Where a welding robot's forearm rolls, a 60 mm shaft leaves the upper arm through two ball bearings. The opening round the shaft has to be closed, and the bearings kept in. Zero is the upper arm's end face.

- End face: 124 mm across, with an 85 mm bore and six M5 threads, 11 mm deep, on a 104 mm circle.
- The outer bearing's ring, 85 mm in diameter, ends 2 mm below the face. Another unit locates the shaft lengthwise, so the ring needs about 0.5 mm of freedom.
- A lip seal, 60 × 75 × 8 mm, must be held on the shaft.
- The forearm turns past 14 mm in front of the face, at up to 57 rpm.
- Spatter and grinding dust outside.
- Yearly need: 600.

Everything has to fit in the 14 mm before the turning forearm. The ring is 12 mm thick, which leaves 2 mm. It is turned from 6061-T6, because seal seat and spigot must run true to each other.

The spigot is 84.9 mm in diameter and stands 1.5 mm into the bore. The bearing lies 2 mm down, so it keeps its 0.5 mm and is never clamped against the unit that locates the shaft.

The seal sits in a 75 mm seat, 8 mm deep from the front. Behind it a 4 mm web with a 63 mm bore stops it from being pushed in, and clears the shaft by 1.5 mm all round. Six M5 heads are sunk 5.5 mm, so they stay below the front face and clear of the forearm. The outside is 122 mm, 1 mm inside the arm's edge.

The model, in build123d:

```python
"""Bearing retainer."""

import math
from typing import NamedTuple
from build123d import *

LEAD = 0.5  # lead-in chamfer, and the break on milled edges that a hand meets
REAM_STOCK, REAM_LEAD = 0.2, 0.6  # the drill before a reamer is so much smaller, and goes so much deeper
EASY = 0.05
FLOAT = 0.5  # axial room for a bearing whose shaft a reducer locates
PITCHES = {3: 0.5, 4: 0.7, 5: 0.8, 6: 1, 8: 1.25, 10: 1.5, 12: 1.75, 16: 2}
CLEAR = {3: 3.4, 4: 4.5, 5: 5.5, 6: 6.6, 8: 9, 10: 11, 16: 18}
HEAD = {3: 5.5, 4: 7, 5: 8.5, 6: 10, 8: 13, 10: 16, 16: 24}
ROLL_BEARING = (60, 85, 13)
RETAINER_T = 12
RETAINER_PCD = 104
WAYS = {"+Z": ((1, 0, 0), (0, 0, 1)), "-Z": ((1, 0, 0), (0, 0, -1)), "+X": ((0, 1, 0), (1, 0, 0)),
        "-X": ((0, 1, 0), (-1, 0, 0)), "+Y": ((1, 0, 0), (0, 1, 0)), "-Y": ((1, 0, 0), (0, -1, 0))}


def at(x=0, y=0, z=0, way="+Z"):
    """A place on a face that looks along way."""
    return Location(Plane((x, y, z), *WAYS[way]))


def spin(angle):
    return Rot(0, 0, angle)


def bolt_circle(place, pcd, count, start=0):
    return [place * spin(start + 360 * k / count) * Pos(pcd / 2, 0) for k in range(count)]


def tangents(circles, grow=0):
    """For each circle (x, y, r) of an anticlockwise outline: where the outline meets it, its middle, and where it leaves. r < 0 is a hollow corner."""
    circles = [(x, y, r + grow) for x, y, r in circles]
    normals = [math.atan2(b[1] - a[1], b[0] - a[0]) - math.acos((a[2] - b[2]) / math.dist(a[:2], b[:2])) for a, b in zip(circles, circles[1:] + circles[:1])]
    arcs = []
    for (x, y, r), before, after in zip(circles, normals[-1:] + normals, normals):
        turn = (after - before) % math.tau - (math.tau if r < 0 else 0)
        arcs.append([(x + r * math.cos(a), y + r * math.sin(a)) for a in (before, before + turn / 2, after)])
    return arcs


def outline(circles, grow=0, z=0):
    """The arcs and tangents round those circles, at height z."""
    arcs = [[(*p, z) for p in arc] for arc in tangents(circles, grow)]
    return Wire([e for arc, onward in zip(arcs, arcs[1:] + arcs[:1]) for e in (Edge.make_three_point_arc(*arc), Edge.make_line(arc[2], onward[0]))])


def oblong(x0, x1, y0, y1, r):
    return [(x0 + r, y0 + r, r), (x1 - r, y0 + r, r), (x1 - r, y1 - r, r), (x0 + r, y1 - r, r)]


def centred(length, width, r):
    return oblong(-length / 2, length / 2, -width / 2, width / 2, r)


def prism(circles, z0, z1, grow=0):
    return Solid.extrude(Face(outline(circles, grow, z0)), (0, 0, z1 - z0))


def revolved(points):
    """A solid round Z from (r, z) or (r, z, corner radius)."""
    face = Face(Wire.make_polygon([(p[0], 0, p[1]) for p in points]))
    for r, z, radius in (p for p in points if len(p) == 3):
        face = face.fillet_2d(radius, [min(face.vertices(), key=lambda v: math.hypot(v.X - r, v.Z - z))])
    return Solid.revolve(face, 360, Axis.Z)


def rod(r, z0, z1):
    return Solid.make_cylinder(r, z1 - z0, Plane((0, 0, z0)))


def brick(x0, x1, y0, y1, z0, z1):
    return Solid.make_box(x1 - x0, y1 - y0, z1 - z0, Plane((x0, y0, z0)))


class Cut(NamedTuple):
    """A machined feature. Its place lies on the finished face, with Z out of the metal."""
    kind: str
    place: Location
    d: float
    depth: float = 0
    inner: float = 0  # what is cast or cut open already, the spigot that stays, or the radius of a rim's corners
    over: float = 0  # metal that may stand above the place
    width: float = 0
    through: bool = False
    pitch: float = 0  # of a thread that isn't coarse
    lead: float = LEAD


def drilled(places, d, depth, over=0):
    return [Cut("hole", p, d, depth, over=over) for p in places]


def sunk(places, size, depth, thickness):
    """Clearance holes, counterbored for socket heads."""
    return [Cut("counterbore", p, HEAD[size] + 1, depth) for p in places] + drilled(places, CLEAR[size], thickness + 1)


def tap_drill(cut):
    """Diameter and depth of the hole under a thread."""
    pitch = cut.pitch or PITCHES[cut.d]
    return round(cut.d - pitch + 0.001, 1), cut.depth + (2 * pitch + 0.5 if cut.through else 2.5 * pitch), pitch


def removed(cuts):
    """The metal that these features take away."""
    solids = []
    for c in cuts:
        r, top, point = c.d / 2, c.over + 0.01, math.tan(math.radians(20))
        if c.kind == "face":
            tool = prism(oblong(-r, r, -c.width / 2, c.width / 2, 10), 0, c.over) if c.width else revolved(tube(c.inner, c.d, 0, c.over))
        elif c.kind == "seat":
            tool = revolved([(0, 0), (r + c.lead, 0), (r, -c.lead), (r, -c.depth), (0, -c.depth)])
        elif c.kind == "mouth":
            tool = revolved([(0, 0), (r + c.lead, 0), (r - c.lead, -2 * c.lead), (0, -2 * c.lead)])
        elif c.kind == "rim" and c.width:
            edge = centred(c.d, c.width, c.inner)
            tool = prism(edge, -c.depth, c.lead, c.depth) - Solid.make_loft([outline(edge, -c.lead - z, z) for z in (-2 * c.depth, 2 * c.lead)], ruled=True)
        elif c.kind == "rim":
            tool = revolved([(r - 2 * c.lead, c.lead), (r - c.lead + c.depth, -c.depth), (r + 2 * c.depth, c.lead)])
        elif c.kind == "groove":
            tool = revolved(tube(c.inner, c.d + 1, -c.depth, 0))
        elif c.kind == "spigot":
            tool = revolved([(c.inner / 2 - LEAD, 0), (r, 0), (r, -c.depth), (c.inner / 2, -c.depth), (c.inner / 2, -LEAD)])
        elif c.kind in ("pocket", "counterbore"):
            tool = rod(r, -c.depth, top)
        elif c.kind == "flat":
            tool = brick(-r, r, -c.width / 2, c.width / 2, 0, c.over)
        elif c.kind == "slot":
            tool = prism([(x, 0, c.width / 2) for x in (-r, r)], 0, c.over)
        elif c.kind == "thread":
            d, deep, _ = tap_drill(c)
            full = deep - 0.5 if c.through else c.depth
            tool = revolved([(0, top), (r, top), (r, -full), (d / 2, -full), (d / 2, -deep), (0, -deep - d / 2 * point)])
        elif c.kind == "reamed":
            pilot, deep = r - REAM_STOCK / 2, c.depth + REAM_LEAD
            tool = revolved([(0, top), (r, top), (r, -c.depth), (pilot, -deep), (0, -deep - pilot * point)])
        else:
            tool = revolved([(0, top), (r, top), (r, -c.depth), (0, -c.depth - r * point)])
        solids.append(c.place * tool)
    return solids


def apart(a, b):
    return any(p > q + 0.1 for p, q in (*zip(a.min, b.max), *zip(b.min, a.max)))


def machine(cuts):
    """Takes the features off the part that is being built; those that lie apart go in one pass."""
    passes = []
    for tool in removed(cuts):
        box = tool.bounding_box(optimal=False)
        free = next((p for p in passes if all(apart(box, other) for _, other in p)), None)
        passes.append([(tool, box)]) if free is None else free.append((tool, box))
    for tools in passes:
        add([tool for tool, _ in tools], mode=Mode.SUBTRACT, clean=False)


def broken(profile, size=LEAD):
    """An anticlockwise lathe profile (r, z) with a chamfer on each square outside corner."""
    points = []
    for a, b, c in zip(profile[-1:] + profile, profile, profile[1:] + profile[:1]):
        u, v = Vector(b) - Vector(a), Vector(c) - Vector(b)
        if b[0] > 0 and u.normalized().cross(v.normalized()).Z > 0.99:
            cut = min(size, 0.3 * u.length, 0.3 * v.length)
            points += [(round(p.X, 3), round(p.Y, 3)) for p in (Vector(b) - u.normalized() * cut, Vector(b) + v.normalized() * cut)]
        else:
            points.append(b)
    return points


def tube(bore, outside, z0, z1):
    return [(bore / 2, z0), (outside / 2, z0), (outside / 2, z1), (bore / 2, z1)]


ROLL_SEAL = (60, 75, 8)
RETAINER_LIP_R, RETAINER_BORE_R = ROLL_BEARING[1] / 2 - 3.5, ROLL_BEARING[0] / 2 + 1.5
RETAINER = [(RETAINER_LIP_R, FLOAT - 2), (ROLL_BEARING[1] / 2 - EASY, FLOAT - 2), (ROLL_BEARING[1] / 2 - EASY, 0), (61, 0), (61, RETAINER_T), (ROLL_SEAL[1] / 2, RETAINER_T),
            (ROLL_SEAL[1] / 2, RETAINER_T - ROLL_SEAL[2]), (RETAINER_BORE_R, RETAINER_T - ROLL_SEAL[2]), (RETAINER_BORE_R, 0), (RETAINER_LIP_R, 0)]


def retainer_cuts():
    return sunk(bolt_circle(at(z=RETAINER_T), RETAINER_PCD, 6), 5, 5.5, RETAINER_T)


profile = RETAINER
cuts = retainer_cuts()
lead = LEAD

with BuildPart() as part:
    with BuildSketch(Plane.XZ):
        Polygon(*(broken(profile, lead) if lead else profile), align=None)
    revolve(axis=Axis.Z)
    machine(cuts)

result = part.part
```
